At each end of a permanent-magnet rotor a ring gives up metal when the rotor is balanced.

- Rotor: about 4.9 kg, 3000 rpm, grade G 2.5, corrected in two planes.
- Shaft seat: steel, 32.05 mm across, warming by about 100 K in use. The ring must stay tight.
- Space along the shaft at the front: exactly 5 mm, between a collar and the rotor's end.
- The magnets' ends lie 0.1 mm from the ring, 31 to 37 mm from the axis, with poles alternating round it.
- The rotor passes through a 76 mm stator bore when it is assembled; keep within 75 mm.
- 3,000 a year.

The ring lies only 0.1 mm from the magnets' ends, so it mustn't be magnetic; a steel one would bridge neighbouring poles and waste flux. Brass C360 is non-magnetic, dense and drills cleanly. The ring is turned from hollow bar and parted off.

It is 72 mm across, which passes the stator with 2 mm to spare all round and puts the drillings far out. G 2.5 allows 2.5 / 314 = 0.008 mm of offset, or about 20 g mm in each plane. One 6 mm hole at radius 31, drilled 4 deep to the tip of a 118° point, removes about 21 g mm, so a few holes correct a rotor. The depth must be set at the tip, which leaves 1 mm of brass: the point is 1.8 mm long, and 4 mm at full width would take it through the ring and into the magnets.

Brass grows more than steel. Over 100 K a 32 mm bore loses 0.03 mm of its grip, so I bore it to 31.97 and start with 0.08. All edges are chamfered 0.5 mm to lead it on.

The model, in CadQuery:

```python
"""Balance ring."""

import cadquery as cq

EDGE = 0.5  # lead-in chamfers
CORE_BORE = 32
CORE_SHRINK = 0.05
RING_D, RING_T, RING_SHRINK = 72, 5, 0.08  # warm brass gives up 0.03 of it
CORE_SEAT_D = CORE_BORE + CORE_SHRINK
RING_BORE = CORE_SEAT_D - RING_SHRINK


def ring(bore, outside, width):
    return cq.Workplane("XY").circle(outside / 2).circle(bore / 2).extrude(width)


result = ring(RING_BORE, RING_D, RING_T).edges("%CIRCLE").chamfer(EDGE)
```
